The cradle of a gimbal's camera has a channel in its end face, in which an 18 mm wide bar stands 0.3 mm proud, and this part presses the bar home so that the cradle stays where it was balanced. The end face is 36 mm wide and 22 mm high with M3 threads 9 mm deep at ±13.5 mm across and ±6 mm in height from its middle, and a moving arm leaves 15 mm of room in front of it. The camera tries to lever the cradle off the bar with 2 N m at rest and 20 N m in a hard landing; 200 are needed a year.

A flat plate is enough, because the bar already stands proud of the face. I cut it by laser from 4 mm sheet, 38 x 22 mm with 3 mm corners and four clearance holes.

Four M3 screws at 0.5 N m give about 3.3 kN. The cradle would begin to tilt over the plate's edge, 11 mm from the middle, at 3.3 kN x 11 mm = 36 N m. That covers the 20 N m of a landing.

The same force sets the thickness. Each pair of screws pulls 1.65 kN, 4.5 mm outside the bar's edge, and bends the plate with 7.4 N m. Over 22 x 4²/6 = 59 mm³ that is 126 MPa. In 7075 the plate stays springy and flat after many adjustments. With the screw heads it takes less than 6 mm of the room in front.

The model, in FreeCAD:

```python
"""Cradle clamp."""

import FreeCAD as App
import Part
from FreeCAD import Vector

CLEAR = {1.6: 1.8, 2: 2.4, 2.5: 2.9, 3: 3.4, 4: 4.5, 6.35: 6.6}  # clearance holes


def corners(x, y, at=(0, 0)):
    return [(at[0] + sx * x, at[1] + sy * y) for sy in (-1, 1) for sx in (-1, 1)]


CRADLE_W = 36
CRADLE_HEAD_H = 22
CRADLE_SCREWS = corners(13.5, 6)
CRADLE_CLAMP_T = 4


def make_cradle_clamp():
    width = CRADLE_W + 2
    clamp = Part.makeBox(width, CRADLE_HEAD_H, CRADLE_CLAMP_T,
                         Vector(-width / 2, -CRADLE_HEAD_H / 2, 0))
    upright = [e for e in clamp.Edges if e.BoundBox.ZLength > CRADLE_CLAMP_T / 2]
    clamp = clamp.makeFillet(3, upright)
    holes = [Part.makeCylinder(CLEAR[3] / 2, CRADLE_CLAMP_T + 2, Vector(x, y, -1))
             for x, y in CRADLE_SCREWS]
    return clamp.cut(holes)


result = make_cradle_clamp()
Part.show(result)
```
